A drone's hub is an open box with an arm socket at each corner, and the arms' lift tries to push the tops of opposite sockets together. Design the piece that holds them apart. It carries 740 N along each diagonal, push or pull.

Datum: the hub's centre, on its top face. On each diagonal there is a seat 3 mm deep, from radius 86 to 96 and 30.2 wide. It has two M4 threads at radius 91, 9 mm either side of the diagonal, and between them an M3 thread for a lid screw that must pass through. The lid closes flat on the top face, so nothing may stand above it. A flight controller, 50 x 82 mm, ends 5.5 mm below that face, and its leads come up past your part. 60 a year.

A flat cross does this with one laser cut in 3 mm 6061. Its limbs are 16 mm wide, so 740 N over 48 mm² is only 15 MPa.

Buckling sets the thickness. Between seats 172 mm apart, with its ends held flat, a limb buckles at about 3.3 kN. In 2 mm sheet that falls to 1 kN, too close to the load once the ends give a little. At 3 mm it also fills the seats flush and stays 2.5 mm above the flight controller.

The limbs flare to 30 mm at the ends to take two countersunk M4 screws each, whose heads lie level with the face so that the lid closes. A 3.4 mm hole between them passes the lid's screw. The four open quarters leave the leads their way up. Screw holes are drilled and countersunk in a jig after cutting.

The part in build123d (millimetres):

```python
"""Hub brace. Ties the tops of opposite sockets together, so that the arms' moments pass as push and pull in it and in the floor.

The origin lies at the hub's centre on the brace's underside, 3 mm below the hub's top face.
"""

import math
from build123d import *

ARM_ANGLES = {"front right": -45, "rear right": 45, "rear left": 135, "front left": 225}
CLEAR = {2: 2.2, 3: 3.4, 4: 4.5, 6: 6.6}
SUNK_HEAD_D = {3: 6.72, 4: 8.96}
HUB_DIAG = 96
BRACE_T, BRACE_W, BRACE_END_W, BRACE_END_L, BRACE_FLARE, BRACE_SCREW_Y = 3, 16, 30, 12, 18, 9
LID_SCREW_R = 91


def outline(*corners):
    """A face through (x, y) or (x, y, radius) corners."""
    points, ends = [Vector(*c[:2]) for c in corners], []
    for k, corner in enumerate(corners):
        p, r = points[k], corner[2] if len(corner) > 2 else 0
        a, b = (points[k - 1] - p).normalized(), (points[(k + 1) % len(points)] - p).normalized()
        half = math.radians(a.get_angle(b)) / 2
        ends.append((p + a * (r / math.tan(half)), p + (a + b).normalized() * (r / math.sin(half) - r), p + b * (r / math.tan(half))) if r else (p, None, p))
    edges = []
    for (first, middle, last), following in zip(ends, ends[1:] + ends[:1]):
        edges += [Edge.make_three_point_arc(first, middle, last)] if middle is not None else []
        edges.append(Edge.make_line(last, following[0]))
    return Face(Wire(edges))


def on_arm(r, across, corner=0, angle=45):
    point = Vector(r, across).rotate(Axis.Z, angle)
    return point.X, point.Y, corner


def spun(*corners):
    """A turned solid about z, from (radius, z) corners."""
    return Solid.revolve(Plane.XZ * outline(*corners), 360, Axis.Z)


def bored(d, deep, lead_in=0):
    """Cuts a flat-bottomed or through hole down from each active location."""
    mouth = [(d / 2, -lead_in), (d / 2 + lead_in, 0)] if lead_in else [(d / 2, 0)]
    add(spun((0, 0), (0, -deep), (d / 2, -deep), *mouth), mode=Mode.SUBTRACT)


tip = HUB_DIAG - 0.2
flank = [(tip - BRACE_END_L - BRACE_FLARE, BRACE_W / 2, 20), (tip - BRACE_END_L, BRACE_END_W / 2, 8), (tip, BRACE_END_W / 2, 1)]
limb = [(BRACE_W / 2, -BRACE_W / 2, 10), *[(r, -y, corner) for r, y, corner in flank], *flank[::-1]]
with BuildPart() as brace:
    extrude(outline(*[on_arm(*corner, angle=a) for a in ARM_ANGLES.values() for corner in limb]), BRACE_T, dir=(0, 0, 1))
    with Locations((0, 0, BRACE_T)), PolarLocations(LID_SCREW_R, 4, 45):
        bored(CLEAR[3], BRACE_T)
        with Locations((0, -BRACE_SCREW_Y), (0, BRACE_SCREW_Y)):
            bored(CLEAR[4], BRACE_T, (SUNK_HEAD_D[4] - CLEAR[4]) / 2)

result = brace.part
```
